The right wing panel of a 1100 mm camera plane, removed for transport; 4,000 a year. Datum: nose, centre plane, belly; x aft, y right, z up, in mm.

- Pod saddle: flat underside at z 100, x 207 to 346, 18 thick, out to y 42. Tip at y 550.
- Side frame: outer face y 23, rear end x 300. Behind it the wing reaches further in, to y 9 at the trailing edge.
- Spar 8 × 8 at x 240, z 107, ending at y 370; 2 mm ribs ring it from y 23 and y 365.
- A 3 mm cover closes the underside, x 231 to 306, y 25 to 365.
- Bolt tongue: 16 wide at x 221, top z 103.5, to y 62.
- Aileron: y 136 to 366; hinge axis through x 321.8, y 251, z 105.9, running 2.2° forward towards the tip. Four 2 mm hinge legs, 14 long, at ±30 and ±100.
- Servo: case 23 × 12 × 22, shaft axis x 276, z 105, case y 218 to 240; lugs x 254 to 286, y 234 to 236; arm 10 long, pointing down, its rod out to y 250. Its 8 × 3 plug passes to the root at x 261.
- Balance mark: x 249.
- Lift 28 N; low mass.

The panel needs bulk for its section but little strength beside the spar, so it is moulded in foam and hollowed.

Every pocket opens to the underside, so one mould half forms them all and draws straight out. The spar channel is 8.2 mm wide. Behind it a cell runs from x 248 to 303, but only to 299 outboard of the rib at y 305, under a 3.5 mm roof. Two 4 mm foam ribs cross the cell at y 135 and 305, and the foam stays solid round the servo. The cover rests on a ledge behind the cell, 3 mm wide, and 7 mm outboard of that rib.

The servo sinks 11 mm into the wing and stands 1 mm proud. A groove 9 mm wide takes its plug to the root.

The aileron's bay leaves 1.5 mm at each end. The hinge holes, 2.1 mm across and 14.2 mm deep in the foam (14.5 mm from the hinge axis), run fore and aft, across the mould's draw, so they are drilled afterwards in a jig. The outermost ends at x 303.4. A cell that ran to x 303 there would leave only 0.4 mm of foam, and the drill could break through; ending at x 299, it leaves 4.4 mm. A small knob at x 249 lets a fingertip find the balance point. The outer panel curves upward.

The model, in CadQuery:

```python
"""Wing right."""

from math import atan, cos, sin, tan
import cadquery as cq

HALF_SPAN = 550
PLY = 2
PLAY = 0.2  # of a tab in its slot, and of what slides in foam
WING_Z, WING_LE, ROOT_TE, ROOT_T = 100, 207, 346, 18  # the underside is flat
SADDLE_Y, TAPER_Y, TAPER_TE, KINK_Y, KINK_TE = 42, 80, 353.5, 375, 342
EDGE_T = 3  # of all trailing edges
WING_NOSE = 0.22
AFT_L = 36  # the last stretch of each section is straight
WING_RISE = 7  # of that stretch
WING = [
    ((WING_LE, 5, WING_Z), (ROOT_TE, 5, WING_Z), ROOT_T, WING_RISE),
    ((WING_LE, SADDLE_Y, WING_Z), (ROOT_TE, SADDLE_Y, WING_Z), ROOT_T, WING_RISE),
    ((WING_LE, TAPER_Y, WING_Z), (TAPER_TE, TAPER_Y, WING_Z), ROOT_T, WING_RISE),
    ((WING_LE, KINK_Y, WING_Z), (KINK_TE, KINK_Y, WING_Z), 16.5, WING_RISE),
]
WING_OUTER = [  # it curves up
    WING[-1],
    ((206, 421, 102), (337, 427, 101.5), 16, WING_RISE),
    ((203, 467, 108), (329, 479, 105.5), 15.5, WING_RISE),
    ((200, 513, 114), (319, 531, 110), 14.5, 6.5),
]
WING_TIP = [
    WING_OUTER[-1],
    ((200, 522, 115), (317, 540, 110.5), 13, 5.5),
    ((204, 529, 116), (315, 546, 111), 9.5, 3.5),
    ((213, 533, 117), (312, HALF_SPAN, 111), 4.5, 0.8),
]
FLAP_CHORD = 25  # of the aileron
AILERON_Y = (136, 366)
END_SLOT, HINGE_GAP = 1.5, 0.6
HINGE_DOWN = 2
HINGE_HOLE = 2.1
HINGE_HOLE_L = 14.5
AILERON_HINGES = (-100, -30, 30, 100)  # places along the hinge
SPAR = 8
SPAR_L = 740
SPAR_X = 240
SPAR_Z = 107
END_RIB = [(226, 111.5), (236, 113), (256, 113), (270, 112)]  # x, top; it rings the spar at the cover's end, and hands it the outer wing's lift
COVER_X = (231, 306)
COVER_END = 365
COVER_T = 3
LEDGE = 3
CELL_FRONT, CELL_ROOF, CELL_RIBS_Y, CELL_RIB = 248, 3.5, (135, 305), 4
CELL_OUTER_BACK = 299  # outboard of the last rib the cell ends here, clear of the outermost hinge hole
LEAD_GROOVE_X, LEAD_GROOVE_Z, LEAD_GROOVE_W, LEAD_GROOVE_H = 261, 106, 9, 4  # it passes the servo's plug
BALANCE_X, BALANCE_Y, BALANCE_R, BALANCE_BOSS = WING_LE + 42, 70, 3, 8  # the knob under the wing
COLLAR = 4  # of foam round what sits in a cell
FRAME_Y = 21
FRAME_X = (130, 300)
FRAME_OUT, ROOT_Y = FRAME_Y + PLY, FRAME_Y + 2 * PLY
LUG_X = 221
LUG_Z = 101.5
LUG_W = 16
LUG_Y = (7, 62)
SERVO_X, SERVO_W, SERVO_Z, SERVO_LUGS, SERVO_LUG_T = (-17.5, 5.5), 12, (-16, 6), (-22, 10), 2  # a 9 g case, from its shaft and the lugs' underside
SERVO_SUNK = 11  # into the wing
ARM_Z = 12.25
ROD_STEP = 5.4
ROD_Z = ARM_Z + ROD_STEP / 2
LINK_L = 46  # from the arm's hole to the horn's

UP = cq.Vector(0, 0, 1)
SWEEP = atan((TAPER_TE - KINK_TE) / (KINK_Y - TAPER_Y))
AFT, OUTWARD = cq.Vector(cos(SWEEP), sin(SWEEP), 0), cq.Vector(-sin(SWEEP), cos(SWEEP), 0)  # square to the aileron's hinge, and along it
AILERON_L, AILERON_MID = AILERON_Y[1] - AILERON_Y[0], sum(AILERON_Y) / 2
AILERON_X = TAPER_TE - (AILERON_MID - TAPER_Y) * tan(SWEEP) - FLAP_CHORD / cos(SWEEP)
AILERON_SLOPE = WING_RISE / AFT_L / cos(SWEEP)
AILERON = cq.Plane(origin=(AILERON_X, AILERON_MID, WING_Z), xDir=AFT, normal=(0, 0, -1))
HINGE = cq.Plane(
    origin=AILERON.origin + UP * (EDGE_T + FLAP_CHORD * AILERON_SLOPE - HINGE_DOWN),
    xDir=OUTWARD,
    normal=AFT * -1,
)
SERVO = cq.Plane(
    origin=AILERON.origin - AFT * LINK_L - OUTWARD * ROD_Z + UP * (SERVO_SUNK - SERVO_W / 2),
    xDir=AFT,
    normal=OUTWARD,
)


def block(x, y, z, plane="XY"):
    return (
        cq.Workplane(plane)
        .workplane(offset=z[0])
        .center(sum(x) / 2, sum(y) / 2)
        .rect(x[1] - x[0], y[1] - y[0])
        .extrude(z[1] - z[0])
    )


def about(middle, size):
    return middle - size / 2, middle + size / 2


def aerofoil(lead, trail, thick, rise):
    """A flat-bottomed section between two points."""
    lead, trail = cq.Vector(*lead), cq.Vector(*trail)
    chord, high = (trail - lead).Length, max(WING_NOSE * thick, EDGE_T / 2)
    straight, knee, ease = chord - AFT_L, EDGE_T + rise, 0.35 * (0.7 * chord - AFT_L)

    def place(*curve):
        return [lead + (trail - lead) * (u / chord) + UP * v for u, v in curve]

    return cq.Wire.assembleEdges([
        cq.Edge.makeBezier(place((0, high), (0, (high + thick) / 2), (0.12 * chord, thick), (0.3 * chord, thick))),
        cq.Edge.makeBezier(place((0.3 * chord, thick), (0.3 * chord + ease, thick), (straight - ease, knee + ease * rise / AFT_L), (straight, knee))),
        cq.Edge.makeLine(*place((straight, knee), (chord, EDGE_T))),
        cq.Edge.makeLine(*place((chord, EDGE_T), (chord, 0))),
        cq.Edge.makeLine(*place((chord, 0), (0.15 * chord, 0))),
        cq.Edge.makeBezier(place((0.15 * chord, 0), (0.04 * chord, 0), (0, 0.3 * high), (0, high))),
    ])


def panel(rows, ruled=False):
    return cq.Workplane(obj=cq.Solid.makeLoft([aerofoil(*row) for row in rows], ruled))


def wing_hull():
    """The right wing, with the root stepped for its rib and the aileron's place cut out."""
    root = (
        cq.Workplane("XY", origin=(0, 0, WING_Z - 5))
        .polyline([(WING_LE - 5, 0), (WING_LE - 5, ROOT_Y), (FRAME_X[1] + PLAY, ROOT_Y), (FRAME_X[1] + PLAY, FRAME_OUT), (ROOT_TE + 1, 9), (ROOT_TE + 1, 0)])
        .close()
        .extrude(35)
    )
    aileron = block((-HINGE_GAP / 2, 2 * FLAP_CHORD), about(0, AILERON_L + 2 * END_SLOT), (-20, 5), AILERON)
    # the knob on which the plane is balanced
    knob = cq.Solid.makeCone(BALANCE_R / 2, BALANCE_R, BALANCE_R / 2, cq.Vector(BALANCE_X, BALANCE_Y, WING_Z - BALANCE_R / 2), UP)
    return (
        panel(WING, ruled=True)
        .union(panel(WING_OUTER))
        .union(panel(WING_TIP))
        .cut(root)
        .cut(aileron)
        .union(cq.Workplane(obj=knob))
    )


def servo_bay():
    """Where the right aileron's servo, its lugs and its arm are open to the underside: x, y."""
    x, y = SERVO.origin.x, SERVO.origin.y
    return (x + SERVO_LUGS[0] - 1, x + SERVO_LUGS[1] + 1), (y - ROD_Z - 3, y - SERVO_Z[0] + 1)


def wing_cell():
    (front, back), (inner, outer) = servo_bay()
    high = (WING_Z - 6, WING_Z + ROOT_T)
    cell = (
        panel(WING, ruled=True)
        .translate((0, 0, -CELL_ROOF))
        .intersect(block((CELL_FRONT, COVER_X[1] - LEDGE), (ROOT_Y + COLLAR, COVER_END - LEDGE), high))
    )
    for y in CELL_RIBS_Y:
        cell = cell.cut(block(COVER_X, about(y, CELL_RIB), high))
    boss = (
        cq.Workplane("XY", origin=(BALANCE_X, BALANCE_Y, high[0]))
        .circle((BALANCE_BOSS + COLLAR) / 2)
        .extrude(high[1] - high[0])
    )
    return (
        cell.cut(block((COVER_X[0], back + COLLAR), (inner - COLLAR, outer + COLLAR), high))
        .cut(boss)
        .cut(block((CELL_OUTER_BACK, COVER_X[1]), (CELL_RIBS_Y[1], COVER_END), high))
    )


def wing_pockets():
    """Open to the underside"""
    below, sunk = WING_Z - 5, (-SERVO_W / 2, SERVO_W)
    seat = block(COVER_X, (ROOT_Y - 1, COVER_END), (below, WING_Z + COVER_T - PLAY / 2))
    boss = (
        cq.Workplane("XY", origin=(BALANCE_X, BALANCE_Y, below))
        .circle(BALANCE_BOSS / 2)
        .extrude(2 * COVER_T + 5)
    )
    end_rib = (
        cq.Workplane("XZ", origin=(0, COVER_END + PLY, 0))
        .polyline([(END_RIB[0][0], below), (END_RIB[-1][0], below), *END_RIB[::-1]])
        .close()
        .extrude(PLY)
    )
    return [
        seat.cut(boss),
        wing_cell(),
        block(about(SPAR_X, SPAR + PLAY), (ROOT_Y - 1, SPAR_L / 2 + 0.5), (below, SPAR_Z + SPAR / 2 + PLAY / 2)),
        end_rib,
        block(about(LUG_X, LUG_W), (ROOT_Y - 1, LUG_Y[1]), (below, LUG_Z + PLY)),
        block(SERVO_X, sunk, SERVO_Z, SERVO),
        block(SERVO_LUGS, sunk, (0, SERVO_LUG_T), SERVO),
        block((-10, 8), sunk, (SERVO_Z[1], ROD_Z + 2), SERVO),
        block(about(LEAD_GROOVE_X, LEAD_GROOVE_W), (ROOT_Y - 1, SERVO.origin.y), (below, LEAD_GROOVE_Z + LEAD_GROOVE_H / 2)),
    ]


def make_wing_right():
    wing = wing_hull()
    for pocket in wing_pockets():
        wing = wing.cut(pocket)
    # the holes for the hinge legs are drilled after moulding
    bores = (
        cq.Workplane(HINGE)
        .pushPoints([(y, 0) for y in AILERON_HINGES])
        .circle(HINGE_HOLE / 2)
        .extrude(HINGE_HOLE_L)
    )
    return wing.cut(bores)


result = make_wing_right()
```
